Design the fork that carries a robot's tilting hand and the gears that drive it. Datum: the wrist centre, where tilt axis and forearm line cross.

- Hand: 107 out near, 105 far, drum radius 152, nose radius 103; swings ±135°. A 6 mm gauge pin zeroes it through the near cheek, 81 behind and 108 below.
- Tilt axis, each side: hub with 140 spigot and 178 flange seated 123 out, twelve M8 on a 160 circle. The near hub adds three 8 mm dowels.
- 106 behind, each side: idler pin, 25 × 8 spigot, 70 foot seated 123 out, with a flat 16 from its centre that clears the hub's flange, four M6 at radius 26. Its gear is 172 across.
- 212 behind, each side: 72 × 24 bearing pair starting 80 out, with 0.5 mm shims and a circlip. Its shaft carries a mitre gear, up to 67 across, that meets its mate on the forearm line.
- 446 behind: adapter with 112 spigot, sixteen M10 on a 184 circle, 8 mm dowel. Its snout, 96 across, carries those mates and reaches forward to 254 behind, screw heads included.
- Gear rooms: greased, under flat covers seated 155 out. O-rings of 2 mm cord, in chamfers, seal the spigots of hubs and adapter.
- Loads: 166 kg, 225 ahead, times 2.5 in braking; 2,500 N m about tilt, 2,450 N m about roll.
- 600 a year.

Two cheeks and a neck in one A356 sand casting keep the gear centres of both sides in a single piece. A core forms the space between the cheeks.

The inner faces are 218 mm apart, 2 mm clear of the hand on the near side and 4 mm on the far side. The crotch is a rounded wedge with 45° flanks, which leaves 3 mm beside the nose at full tilt. Its tip stands 16 mm behind the drum.

Each gear room has a cast floor 123 mm out, milled at the seats, and a 95 mm radius round the idler, 9 mm more than the gear. The floor leaves 14 mm of cheek under the hub, threaded right through; thread locker keeps the grease from passing the screws.

The neck is a tube of 143 mm outside and 120 inside. The payload in braking puts 166 × 9.81 × 0.671 × 2.5 = 2,730 N m on its flange, about 19 MPa in the tube.

Holes under the covers let fixture bolts pass through both cheeks. While the rims there are milled, the bolts pass through pilot holes of four hub screws instead.

The part in build123d (millimetres):

```python
"""Wrist housing."""

import math
from functools import cache
from typing import NamedTuple
from build123d import *

STOCK, BACK_STOCK = 3, 2  # on machined faces of castings, and under the washers of a flange's screws
DRAFT = 1.5
WALL = 12
FIRM = 0.012  # goes on to a bearing's journal, k5, or comes off its bore, M6
BACKLASH, RUN_OUT = 0.02, 0.0005  # a tooth is thinned by these shares of module and pitch radius; the slow teeth in the wrist are hardened as cut, not ground
SHIM = 0.5  # one on each side of a mitre gear's bearing pair; trading thickness between the two sets the mesh
CLIP_PLAY = 0.15  # of a circlip in its groove; the shims take it up
DOWELS, REAM, ZERO_PIN = {8: 20, 12: 30, 20: 60}, 0.02, 6  # ISO 2338 lengths by diameter; under or over size of their holes; the gauge pin that zeroes each axis
CORD_CORNER = 2.8
PITCH = {3: 0.5, 4: 0.7, 5: 0.8, 6: 1, 8: 1.25, 10: 1.5, 12: 1.75, 16: 2}
CLEAR = {3: 3.4, 4: 4.5, 5: 5.5, 6: 6.6, 8: 9, 10: 11, 12: 13.5, 16: 17.5}
WASHERS = {10: (10.5, 20, 2), 16: (17, 30, 3)}  # ISO 7089: bore, outside, thickness
NEAR = (0, -1, 0)
FAR = (0, 1, 0)
REAR = (1, 0, 0)
FRONT = (-1, 0, 0)


def face(out, x=0, y=0, z=0):
    """A face of a piece, by its outward normal and a point."""
    return Plane((x, y, z), x_dir=FAR if abs(out[0]) > 0.9 else REAR, z_dir=out)


def polar(radius, angle):
    return radius * math.cos(math.radians(angle)), radius * math.sin(math.radians(angle))


def grid(x, y, at=(0, 0)):
    return [(at[0] + i * x / 2, at[1] + j * y / 2) for i, j in ((-1, -1), (1, -1), (1, 1), (-1, 1))]


class Bolts(NamedTuple):
    """A bolt circle that straddles its dowel, which stands at the angle turn."""
    circle: float
    count: int
    size: int
    turn: float = 0

    @property
    def spots(self):
        return [polar(self.circle / 2, self.turn + 360 * (k + 0.5) / self.count) for k in range(self.count)]

    @property
    def dowel(self):
        return [polar(self.circle / 2, self.turn)], 12 if self.size > 10 else 8


class Holes(NamedTuple):
    """Like holes in one face; depth is that of the full diameter or of the thread."""
    face: Plane
    spots: list
    d: float
    depth: float
    pitch: float = 0  # tapped
    reamed: bool = False
    sink: tuple = None  # counterbore: diameter, depth
    runout: float = 0  # drilled beyond the reamer
    point: float = 140  # of the drill

    @property
    def drill(self):
        return round(self.d - (self.pitch or self.reamed * (0.5 if self.d > 13 else 0.3)) + 0.001, 1)

    @property
    def drill_depth(self):
        return self.depth + 3 * self.pitch + self.runout

    def places(self, lift=0, on=Location()):
        return [on * self.face.location * Pos(x, y, lift) for x, y in self.spots]


def tapped(where, spots, size, depth, through=False, pitch=None):
    pitch = pitch or PITCH[size]
    return Holes(where, spots, size, depth + 2.5 * pitch * through, pitch)


def clearance(where, spots, size, thickness, sink=0):
    return Holes(where, spots, CLEAR[size], thickness + 1, sink=(CLEAR[size] + size * 2 // 3 + 0.5, sink) if sink else None)


def dowel_seat(where, spots, d, depth=None, runout=2):
    """The holes that dowels are pressed into."""
    return Holes(where, spots, d - REAM, depth or DOWELS[d] / 2, reamed=True, runout=runout)


def dowel_way(where, spots, d, depth=None, runout=0):
    """The holes that slide over them."""
    return Holes(where, spots, d + REAM, (depth or DOWELS[d] / 2) + 1, reamed=True, runout=runout)


def zero_hole(where, spot, depth):
    """One of two holes, on the two links of an axis, that line up at its mastering angle"""
    return Holes(where, [spot], ZERO_PIN, depth, reamed=True)


class Seat(NamedTuple):
    """A round milled face or bore: all metal between the diameters goes, from the face up to rise."""
    face: Plane
    d: float
    rise: float
    inner: float = 0
    fit: bool = False  # finished to size, with a lead-in at the top
    groove: bool = False
    lead: float = 0.5
    behind: bool = False  # cut from the flange's other side


class Flat(NamedTuple):
    """A milled rectangle about the face's origin; it runs out at both ends of its length."""
    face: Plane
    length: float
    width: float
    rise: float


class Gear(NamedTuple):
    module: float
    teeth: int

    @property
    def pitch_r(self):
        return self.module * self.teeth / 2

    @property
    def tip_r(self):
        return self.pitch_r + self.module

    @property
    def thinned(self):
        return round(BACKLASH * self.module + RUN_OUT * self.pitch_r, 2)


class Reducer(NamedTuple):
    """A two-stage cycloidal reducer; z = 0 is the seat of its case flange, +z points to the carrier's face."""
    flange: float
    thick: float
    spigot: float
    back: float
    nose: float
    out: float
    carrier: float
    case_bolts: Bolts
    carrier_bolts: Bolts
    sleeve: float
    ratio: float
    rated: float
    kg: float
    ring: float = 0  # bore of the O-ring in the carrier's face
    outlet: tuple = ()  # place of the grease outlet in the carrier
    recess: float = 0  # pilot bore in the carrier's face

    @property
    def floor(self):
        """The back of the carrier's flange."""
        return self.out - 3 * self.carrier_bolts.size


REDUCER_4 = Reducer(270, 20, 226, 14, 100, 121, 206, Bolts(248, 12, 10), Bolts(184, 16, 10), 72, 36.75, 980, 22, 150)
BEARINGS = {"6007": (35, 62, 14), "6208": (40, 80, 18), "6826": (130, 165, 18), "6903": (17, 30, 7), "6911": (55, 80, 13),
            "6920": (100, 140, 20), "16006": (30, 55, 9), "7907 DB": (35, 55, 20), "7910 DB": (50, 72, 24)}
BORE_CLIPS = {55: (58, 2, 2.15), 72: (75, 2.5, 2.65), 80: (83.5, 2.5, 2.65)}  # DIN 472
NECK_R, NECK_FLANGE, NECK_END, NECK_PILOT = 72, (115, 26), 446, 112
APEX = 212  # where the mitre gears in the neck meet
CHEEK_ENDS, WRIST_R = (-12, 140), 122
FORK_Y, CAVITY_Y, RIM_Y = 109, 123, 155
COVER_SPOTS = ([(CHEEK_ENDS[k] + s * x, y) for k, s in ((0, -1), (1, 1)) for x, y in (polar(109, a) for a in (-90, -54, -18, 18, 54, 90))]
               + [(sum(CHEEK_ENDS) / 2, y) for y in (-109, 109)])
HUB_SPIGOT, HUB_FLANGE, HUB_CIRCLE = 140, (178, 7), 160
HUB_SCREWS, HUB_DOWELS = ([polar(HUB_CIRCLE / 2, 22.5 * k) for k in range(1, 16) if bool(k % 4) == screwed] for screwed in (True, False))  # the idler's pin takes the first place
CROSS_GEAR = Gear(2, 22)
IDLER = Gear(2, 84)
IDLER_X = CROSS_GEAR.pitch_r + IDLER.pitch_r
CROSS_BEARING_Y = 80
MITRE_WAY = 67.5
IDLER_FOOT, IDLER_SPIGOT, IDLER_SCREWS = (70, 7), (25, 8), [polar(26, a) for a in (-100, -40, 40, 100)]  # of the idler's pin: diameter, height
ZERO_5 = (81, -108)


def outline(points):
    """A face through corners (x, y); a third number rounds the corner, a negative one chamfers it."""
    edges, ends = [], []
    for before, corner, after in zip(points[-1:] + points[:-1], points, points[1:] + points[:1]):
        here, size = Vector(corner[:2]), corner[2] if len(corner) > 2 else 0
        back, on = ((Vector(p[:2]) - here).normalized() for p in (before, after))
        half = math.radians(back.get_angle(on)) / 2
        reach = size / math.tan(half) if size > 0 else -size
        ends.append((here + back * reach, here + on * reach))
        if size > 0:
            edges.append(Edge.make_three_point_arc(ends[-1][0], here + (back + on).normalized() * (size / math.sin(half) - size), ends[-1][1]))
        elif size < 0:
            edges.append(Edge.make_line(*ends[-1]))
    edges += [Edge.make_line(a[1], b[0]) for a, b in zip(ends, ends[1:] + ends[:1]) if (a[1] - b[0]).length > 1e-6]
    shape = Face(Wire(edges))
    return shape if shape.normal_at().Z > 0 else -shape


def box(x0, x1, y0, y1, corner=0):
    return [(x0, y0, corner), (x1, y0, corner), (x1, y1, corner), (x0, y1, corner)]


def disc(radius, x=0, y=0):
    return Pos(x, y) * Face(Wire.make_circle(radius))


def spin(profile, on=Plane.XY, mode=Mode.ADD):
    """Revolves a profile of (radius, height) corners about the normal of a face."""
    revolve(on.location * Plane.XZ.location * outline(profile), Axis(on.origin, on.z_dir), mode=mode)


def side_view(sketch, y0, y1, draft=0, mode=Mode.ADD):
    """Extrudes an (x, z) sketch from y0 to y1; with draft it narrows on the way."""
    extrude(Plane.XZ.offset(-y0) * sketch, abs(y1 - y0), dir=(0, y1 - y0, 0), taper=draft, mode=mode)


def blend(builder, radius, *spots):
    """Rounds the corner whose middle lies nearest to each spot."""
    edges = builder.edges()
    fillet([min(edges, key=lambda e: (e @ 0.5 - Vector(spot)).length) for spot in spots], radius)


@cache
def bit(d, depth, drill, drill_depth, sink, angle):
    """The room that a hole takes, with the drill's point."""
    mouth = [(sink[0] / 2, STOCK), (sink[0] / 2, -sink[1]), (d / 2, -sink[1])] if sink else [(d / 2, STOCK)]
    foot = [(d / 2, -depth)] + [(drill / 2, -depth)] * (drill < d) + [(drill / 2, -drill_depth)] * (drill_depth > depth)
    point = drill / 2 / math.tan(math.radians(angle / 2)) * (drill <= 25)
    return Solid.revolve(Plane.XZ * outline([(0, STOCK), *mouth, *foot, (0, -drill_depth - point)]), 360, Axis.Z)


def machine(*features):
    """Cuts seats, flats and holes into the part that is being built."""
    for f in features:
        if isinstance(f, Seat):
            mouth = [(f.d / 2, f.rise - f.lead), (f.d / 2 + f.lead, f.rise)] if f.fit else [(f.d / 2, f.rise)]
            spin([(f.inner / 2, 0), (f.d / 2, 0), *mouth, (f.inner / 2, f.rise)], f.face, Mode.SUBTRACT)
        elif isinstance(f, Flat):
            extrude(f.face * Face.make_rect(f.length, f.width), f.rise, dir=f.face.z_dir, mode=Mode.SUBTRACT)
        else:
            add([p * bit(f.d, f.depth, f.drill, f.drill_depth, f.sink, f.point) for p in f.places()], mode=Mode.SUBTRACT)


def clip_groove(where, bore):
    return Seat(where, BORE_CLIPS[bore][0], BORE_CLIPS[bore][2], groove=True)


def washer_seat(where, radius, bolts):
    """The back of a flange, faced under the washers of its screws."""
    return Seat(where, 2 * radius + 4, 6, bolts.circle - WASHERS[bolts.size][1] - 2, behind=True)


def housing(d):
    return (d - FIRM) / 2


def bearing_seat(where, name, rise):
    return Seat(where, 2 * housing(BEARINGS[name][1]), rise, fit=True)


def cast_and_cut(outside, room, cuts, *tooling):
    """A casting: its outer body less its cores, then the machined features."""
    with BuildPart() as p:
        add(outside)
        add(room, mode=Mode.SUBTRACT)
        machine(*tooling, *(f for group in cuts.values() for f in group))
    return p.part


def stadium(x0, x1, radius):
    return outline(box(x0 - radius, x1 + radius, -radius, radius, radius))


def cavity_outline(grow=0):
    return stadium(0, IDLER_X, 95 + grow) + disc(37.5 + grow, APEX)


@cache
def wrist_outside():
    flange_r, flange = NECK_FLANGE
    wedge = outline([(APEX - 62, 0, 44), (APEX + 10, -NECK_R, 20), (300, -NECK_R), (300, NECK_R), (APEX + 10, NECK_R, 20)])  # lets the nose swing 135 degrees
    with BuildPart() as p:
        side_view(wedge & stadium(*CHEEK_ENDS, WRIST_R), -FORK_Y, FORK_Y)
        spin([(0, APEX + 16), (NECK_R - 4, APEX + 16), (NECK_R - 0.5, APEX + 24), (NECK_R - 0.5, NECK_END - flange - BACK_STOCK, 8), (flange_r, NECK_END - flange - BACK_STOCK),
              (flange_r, NECK_END + STOCK), (0, NECK_END + STOCK)], face(REAR))
        blend(p, 10, (CHEEK_ENDS[1] + WRIST_R, -NECK_R, 0))
        for s in (-1, 1):
            side_view(stadium(*CHEEK_ENDS, WRIST_R), s * FORK_Y, s * (RIM_Y + STOCK), DRAFT)
            side_view(cavity_outline(1), s * (RIM_Y + STOCK), s * CAVITY_Y, DRAFT, Mode.SUBTRACT)
            for x, d in ((0, HUB_FLANGE[0]), (IDLER_X, IDLER_FOOT[0])):
                spin([(0, CAVITY_Y - 1), (d / 2 + 1, CAVITY_Y - 1), (d / 2, CAVITY_Y + STOCK), (0, CAVITY_Y + STOCK)], face((0, s, 0), x))
    return p.part


@cache
def wrist_room():
    mouth, inside = NECK_PILOT / 2 - STOCK, NECK_R - WALL
    with BuildPart() as p:
        spin([(0, APEX - 10), (30, APEX - 10), (36.5, APEX + 5), (36.5, APEX + 20), (mouth, APEX + 33, 3), (inside, APEX + 70), (inside, NECK_END - 40), (mouth, NECK_END - 28),
              (mouth, NECK_END + 20), (0, NECK_END + 20)], face(REAR))
        half = [(37.5, 61), (MITRE_WAY / 2 - STOCK, 68), (MITRE_WAY / 2 - STOCK, CAVITY_Y + 20), (0, CAVITY_Y + 20)]  # wide where the mitre gears turn
        spin([(r, -y) for r, y in half[::-1]] + half, face(FAR, APEX))
        side_view(disc(HUB_SPIGOT / 2 - STOCK), -CAVITY_Y - 20, CAVITY_Y + 20)
    return p.part


WRIST_SIDES = (NEAR, FAR)
WRIST_COVER_TAPS = [tapped(face(out, y=out[1] * RIM_Y), COVER_SPOTS, 6, 15) for out in WRIST_SIDES]
WRIST_HUB_TAPS = [tapped(face(out, y=out[1] * CAVITY_Y), HUB_SCREWS, 8, CAVITY_Y - FORK_Y, True) for out in WRIST_SIDES]
WRIST_IDLER_TAPS = [tapped(face(out, IDLER_X, out[1] * CAVITY_Y), IDLER_SCREWS, 6, CAVITY_Y - FORK_Y, True) for out in WRIST_SIDES]
WRIST_HUB_DOWELS = dowel_seat(face(NEAR, y=-CAVITY_Y), HUB_DOWELS, 8, CAVITY_Y - FORK_Y + 1)
WRIST_TOOLING = [Holes(face(out, y=out[1] * (RIM_Y + STOCK)), grid(90, 218, (66, 0)), 8, RIM_Y + STOCK - FORK_Y + 1) for out in WRIST_SIDES]
WRIST_RIMS = [Flat(face(out, sum(CHEEK_ENDS) / 2, out[1] * RIM_Y), 410, 260, 6) for out in WRIST_SIDES]


def wrist_side(k):
    out = WRIST_SIDES[k]
    at = lambda x, y: face(out, x, out[1] * y)
    return [Seat(at(0, CAVITY_Y), HUB_FLANGE[0] + 4, 6), Seat(at(0, FORK_Y - 1), HUB_SPIGOT, CAVITY_Y - FORK_Y + 1, fit=True, lead=CORD_CORNER),
            bearing_seat(at(APEX, CROSS_BEARING_Y - SHIM), "7910 DB", CAVITY_Y - CROSS_BEARING_Y + SHIM), Seat(at(APEX, CROSS_BEARING_Y - 17), MITRE_WAY, 17),
            clip_groove(at(APEX, CROSS_BEARING_Y + 24 + SHIM - CLIP_PLAY), 72),
            Seat(at(IDLER_X, CAVITY_Y), IDLER_FOOT[0] + 4, 6), Seat(at(IDLER_X, CAVITY_Y - IDLER_SPIGOT[1] - 1), IDLER_SPIGOT[0], IDLER_SPIGOT[1] + 1, fit=True)]


WRIST_CUTS = {
    "near rim": WRIST_RIMS[:1], "far rim": WRIST_RIMS[1:],
    "near seats": wrist_side(0), "near holes": [WRIST_IDLER_TAPS[0], WRIST_HUB_TAPS[0], WRIST_COVER_TAPS[0], WRIST_HUB_DOWELS, zero_hole(face(NEAR, y=-RIM_Y), ZERO_5, RIM_Y - FORK_Y + 1)],
    "far seats": wrist_side(1), "far holes": [WRIST_IDLER_TAPS[1], WRIST_HUB_TAPS[1], WRIST_COVER_TAPS[1]],
    "neck": [Seat(face(REAR, NECK_END), 2 * NECK_FLANGE[0] + 4, 6), Seat(face(REAR, NECK_END - 22), NECK_PILOT, 22, fit=True, lead=CORD_CORNER),
             washer_seat(face(FRONT, NECK_END - NECK_FLANGE[1]), NECK_FLANGE[0], REDUCER_4.carrier_bolts)],
    "jig": [clearance(face(REAR, NECK_END), REDUCER_4.carrier_bolts.spots, 10, NECK_FLANGE[1]), dowel_way(face(REAR, NECK_END), *REDUCER_4.carrier_bolts.dowel)]}

result = cast_and_cut(wrist_outside(), wrist_room(), WRIST_CUTS, *WRIST_TOOLING)
```
